This closes the splash-wetted electronics box of a model boat and carries its battery holder. Take z = 0 at the box's rim, centred, with y toward the back.

The rim is an octagon 96 across flats, its corners rounded to 8. Inside it is a rebate 93.6 across flats, rounded to 6.8, and 5.4 deep. On the four diagonal sides, nubs 16 long stand 0.8 in from the rebate, their steep flank 3 below the rim. The back wall, 2 thick, has a hatch 12 wide, open at the top and 14.9 deep, with an 8.7 half-round in its foot. A power plug with an 8.5 neck lies in it, its axis 14.9 below the rim, and must stay in place when the lid lifts. Its jack starts 1.5 inside the wall.

The holder weighs 100 g with cells and covers y = -29 to 32. Its two 2.2 tapping screws stand at x = ±44.5 and reach 6.5 below its seat. Four 1.4 mm motor wires must enter behind it and be sealed there. The lid comes off by hand with a blade, many times; two notches in the box's back rim, 6 wide and 1.5 deep at x = ±12.5, take the blade. Fifty a year are needed.

It has to snap on, find its place, close the hatch and hold two screws. I print it in PETG on its top face, lip upward, so the visible face is flat.

The plate is 2 mm thick. The lip is 5 deep, 2 thick and 93.2 across flats, which leaves 0.2 a side in the rebate. Its grooves let the nubs catch 0.6 deep, and the chamfered edge leads it in.

A tongue 11.6 wide closes the hatch down to the plug. Its end is cut to an 8.7 circle, so it straddles the neck and lifts away freely. A 1 mm plate behind it laps the hatch's side edges and foot by 2 mm from inside, so splashes have no straight way in there. If the plate ended level with the tongue, a slit 0.2 high and 1.65 long would stay open on each side of the neck. So it reaches 2 mm below the foot, to z = -16.9, with an 8.7 slot open downward for the neck.

Two millimetres of plate is too little for the holder's screws, so 7 mm bosses with 1.9 pilots run down the full depth of the lip. The wires pass a 4.8 x 3.4 slot at y = 38.5, small enough to fill with sealant.

The model, in FreeCAD:

```python
"""Lid. z = 0 lies on the box's rim."""

import math
import FreeCAD as App
import Part
from FreeCAD import Vector

LEAD_IN = 0.4
SLIP = 0.2  # play a side between printed pieces
BOX_AF, BOX_H, BOX_R, WALL = 96, 33, 8, 2
LID_T = 2
LIP_H = 5
LIP_T = 2
LIP_LEAD = 0.6
REBATE = 0.8
NUB_L, NUB_H, NUB_RAMP, NUB_HOLD, NUB_DROP, NUB_ANGLES = 16, 0.8, 2.4, 55, 3, (45, 135, 225, 315)  # each catches 0.6 deep
SLOT_W, SLOT_H, SLOT_Y = 4.8, 3.4, 38.5
EAR_X, EAR_PILOT, EAR_BOSS_D = 44.5, 1.9, 7
PLUG_HOLE_D = 8.7
HATCH_W, HATCH_LAP, HATCH_LAP_T = 12, 2, 1  # with the lid off it takes the moulding of a USB Micro-B plug
BOARD_Z = 10
BOARD_T = 1.6
JACK_AXIS = 6.5
PLUG_RISE = BOARD_Z + BOARD_T + JACK_AXIS


def octagon(across_flats, corner):
    reach = (across_flats / 2 - corner) / math.cos(math.radians(22.5))
    arcs = []
    for i in range(8):
        middle = math.radians(22.5 + 45 * i)
        center = Vector(reach * math.cos(middle), reach * math.sin(middle), 0)
        angles = [middle + math.radians(a) for a in (-22.5, 0, 22.5)]
        arcs.append([center + Vector(corner * math.cos(a), corner * math.sin(a), 0) for a in angles])
    edges = []
    for i, arc in enumerate(arcs):
        edges.append(Part.Arc(*arc).toShape())
        edges.append(Part.LineSegment(arc[2], arcs[(i + 1) % 8][0]).toShape())
    return Part.Face(Part.Wire(edges))


def rim(part, z):
    """The edges of a part that lie in the plane at height z."""
    return [e for e in part.Edges if e.BoundBox.ZMin > z - 0.01 and e.BoundBox.ZMax < z + 0.01]


def snap_section(play=0.0):
    """Section of a nub on the box's wall, and with play of its groove in the lid: a shallow ramp in, and under z = 0 a steep flank that holds until the lid is prised."""
    wall, flank = BOX_AF / 2 - WALL + REBATE, 1 / math.tan(math.radians(NUB_HOLD))
    points = [
        Vector(wall, 0, -NUB_H * flank),
        Vector(wall, 0, NUB_RAMP + 2 * play),
        Vector(wall - NUB_H - play, 0, LEAD_IN + 2 * play),
        Vector(wall - NUB_H - play, 0, play * flank),
    ]
    return Part.Face(Part.makePolygon(points + points[:1]))


lip_af, lip_r = BOX_AF - 2 * (WALL - REBATE + SLIP), BOX_R - WALL + REBATE - SLIP
lip = octagon(lip_af, lip_r).extrude(Vector(0, 0, -LIP_H))
lip = lip.makeChamfer(LIP_LEAD, rim(lip, -LIP_H))
pocket = octagon(lip_af - 2 * LIP_T, lip_r - LIP_T).extrude(Vector(0, 0, -LIP_H))
boss = Part.makeCylinder(EAR_BOSS_D / 2, LIP_H, Vector(EAR_X, 0, -LIP_H))
pocket = pocket.cut(boss).cut(boss.mirror(Vector(0, 0, 0), Vector(1, 0, 0)))
lip = lip.cut(pocket)

plate = octagon(BOX_AF, BOX_R).extrude(Vector(0, 0, LID_T))
plate = plate.makeChamfer(LEAD_IN, rim(plate, LID_T))

groove_l = NUB_L + 2 * LEAD_IN
groove = snap_section(SLIP / 2).translated(Vector(0, -groove_l / 2, -NUB_DROP)).extrude(Vector(0, groove_l, 0))
for angle in NUB_ANGLES:
    lip = lip.cut(groove.rotated(Vector(0, 0, 0), Vector(0, 0, 1), angle))

# A tongue shuts the box's hatch down to the plug; its chamfered end finds the hatch
lap_y, tongue_end, lap_end = BOX_AF / 2 - WALL - SLIP, PLUG_RISE + SLIP - BOX_H, PLUG_RISE - HATCH_LAP - BOX_H
tongue_w = HATCH_W - 2 * SLIP
tongue = Part.makeBox(tongue_w, WALL + SLIP, -tongue_end, Vector(-tongue_w / 2, lap_y, tongue_end))
tongue = tongue.makeChamfer(LIP_LEAD, [e for e in rim(tongue, tongue_end) if lap_y + SLIP < e.CenterOfMass.y < lap_y + WALL])

# A plate behind the tongue laps the hatch's side edges and foot from inside
lap_w = HATCH_W + 2 * HATCH_LAP
lap = Part.makeBox(lap_w, HATCH_LAP_T, -lap_end, Vector(-lap_w / 2, lap_y - HATCH_LAP_T, lap_end))
lap = lap.makeChamfer(LIP_LEAD, [e for e in rim(lap, lap_end) if e.CenterOfMass.y > lap_y - 0.01])

lid = plate.multiFuse([lip, tongue, lap]).removeSplitter()

# Slot for the plug's neck, open downward so that the lid lifts off it
neck_r, neck_y = PLUG_HOLE_D / 2, BOX_AF / 2 - 2 * WALL
neck_top, neck_foot = lap_end + HATCH_LAP, lap_end - HATCH_LAP
left, right = Vector(-neck_r, neck_y, neck_top), Vector(neck_r, neck_y, neck_top)
arch = Part.Arc(left, Vector(0, neck_y, neck_top + neck_r), right).toShape()
sides = Part.makePolygon([right, Vector(neck_r, neck_y, neck_foot), Vector(-neck_r, neck_y, neck_foot), left])
neck = Part.Face(Part.Wire([arch] + sides.Edges)).extrude(Vector(0, 4 * WALL, 0))
lid = lid.cut(neck)

slot = Part.makeBox(SLOT_W, SLOT_H, LID_T, Vector(-SLOT_W / 2, SLOT_Y - SLOT_H / 2, 0))
slot = slot.makeFillet(1, [e for e in slot.Edges if e.BoundBox.ZLength > LID_T / 2])
lid = lid.cut(slot)

for x in (-EAR_X, EAR_X):
    lid = lid.cut(Part.makeCylinder(EAR_PILOT / 2, LIP_H + LID_T, Vector(x, 0, -LIP_H)))

result = lid.removeSplitter()
Part.show(result)
```
